- The wheel body between a robot vacuum's axle and its rubber tyre.
- Datum: the wheel's middle plane; plus is toward the gearbox.
- Axle: hexagon 5 across flats from -4.25 to +5, with a shoulder at +5. A 9 mm E-clip sits at -5.4 to -4.7 and slides on from the side.
- Tyre: 16 wide, bore 61.5 before stretching by about 2.4%. Inside are two rows of ten keys, 5 wide and 0.9 high, one row on each side of the middle, half a pitch apart.
- Gearbox: a round boss of radius 5.9 ends at +5.9; its wall starts at +9.5. Two pin sockets, 4.4 across, stand out from the wall: to +7.2 at 16.8 from the axle's centre, and to +8.9 at 31.2.
- Loads: 15 N from the robot, 32 N of drive, 1.16 N m at stall, no lash allowed.
- Hair must not wind straight into the bearing inside that boss.
- 200,000 a year.

The small hexagon carries all the torque: 2 × 1,160 / (8.95 × 2.89²) = 31 MPa on its flats at stall. Glass-filled nylon bears that without creeping loose as a softer plastic might. The bore is 4.96, a light press, and has no draft; a pin from each mould half forms half of it.

- **Rim:** 63 across, which stretches the tyre by 2.4%. Pockets for the keys run from the middle out to each face, so the mould parts at mid-rim and needs no slides.
- **Clip:** a recess 21 across in the outer face gives room to slide the clip on. Its floor at -4.55 lies just behind the clip.
- **Hair:** a skirt round the boss reaches +7.8 and laps 1.9 over the gearbox's boss, with about 1 between them.
- **Stiffness:** a face 2 thick and ten ribs, 1.2 thick, tie skirt and rim together.

CAD program (CadQuery, mm):

```python
"""Hub."""

from math import cos, radians, tan
import cadquery as cq

DRAFT = 0.6
LEAD_IN = 0.3
LIGHT_PRESS = 0.04
HUB_HEX = 5
HUB_SHOULDER = 26
BUSH_BOSSES = (5.9, 4.6)
WHEEL_X = 21
RIM_D = 63
HUB_WIDTH, HUB_WALL, HUB_BOSS, HUB_RIBS, CLIP_RECESS, CLIP_FLOOR = 15.6, 2, 9.4, 10, 21, 16.45
KEYS, KEY_WIDTH, KEY_DEPTH = 10, 5, 0.9
CASE_DRAFT = 1


def staggered(count, radius, width, depth, end, blend=0.4):
    """Blocks that reach in from a radius, in two rows half a pitch apart, from the middle plane to end on each side of it."""
    outline = cq.Sketch().rect(depth + 1, width).vertices("<X").fillet(blend)
    block = cq.Workplane("XY").placeSketch(outline).extrude(end, taper=-CASE_DRAFT)
    middle = radius + (1 - depth) / 2
    upper = cq.Workplane("XY").polarArray(middle, 0, 360, count).eachpoint(lambda loc: block.val().moved(loc))
    mirrored = block.mirror("XY")
    lower = cq.Workplane("XY").polarArray(middle, 180 / count, 360, count).eachpoint(lambda loc: mirrored.val().moved(loc))
    return upper, lower


half, rim, floor, boss = HUB_WIDTH / 2, RIM_D / 2, CLIP_FLOOR - WHEEL_X, HUB_SHOULDER - WHEEL_X
web, lean = HUB_WALL - half, half * tan(radians(DRAFT))
recess_r, skirt = CLIP_RECESS / 2, BUSH_BOSSES[0] + 0.9

# Face, rim, boss, and the skirt that laps over the gearbox's boss
hub = (
    cq.Workplane("XZ")
    .polyline([
        (0, -half), (rim - lean, -half), (rim, 0), (rim - lean, half),
        (rim - 2.1, half), (rim - 2.4, web), (recess_r + 2.6, web), (recess_r + 1.8, floor + HUB_WALL),
        (skirt + 1.4, floor + HUB_WALL), (skirt + 1.2, half), (skirt + 0.1, half), (skirt - 0.1, floor + HUB_WALL),
        (HUB_BOSS / 2 + 0.1, floor + HUB_WALL), (HUB_BOSS / 2, boss), (0, boss),
    ])  # fmt: skip
    .close()
    .revolve(360, (0, 0, 0), (0, 1, 0))
)

rib_start, rib_end = skirt + 0.7, rim - 1.5
ribs = (
    cq.Workplane("XY", origin=(0, 0, web))
    .polarArray((rib_start + rib_end) / 2, 90 / HUB_RIBS, 360, HUB_RIBS)
    .rect(rib_end - rib_start, 1.2)
    .extrude(1 - web, taper=DRAFT)
)
hub = hub.union(ribs)

# room to slide the clip on
recess = (
    cq.Workplane("XZ")
    .polyline([(0, floor), (recess_r - 0.5, floor), (recess_r, -half), (0, -half)])
    .close()
    .revolve(360, (0, 0, 0), (0, 1, 0))
)
hub = hub.cut(recess)

for row in staggered(KEYS, rim, KEY_WIDTH, KEY_DEPTH, half + 1):
    hub = hub.cut(row)

bore = (
    cq.Workplane("XY", origin=(0, 0, floor))
    .polygon(6, (HUB_HEX - LIGHT_PRESS) / cos(radians(30)))
    .extrude(boss - floor)
)
hub = hub.cut(bore)
hub = hub.faces(cq.selectors.NearestToPointSelector((0, 0, boss))).edges("%LINE").chamfer(LEAD_IN)

result = hub
```
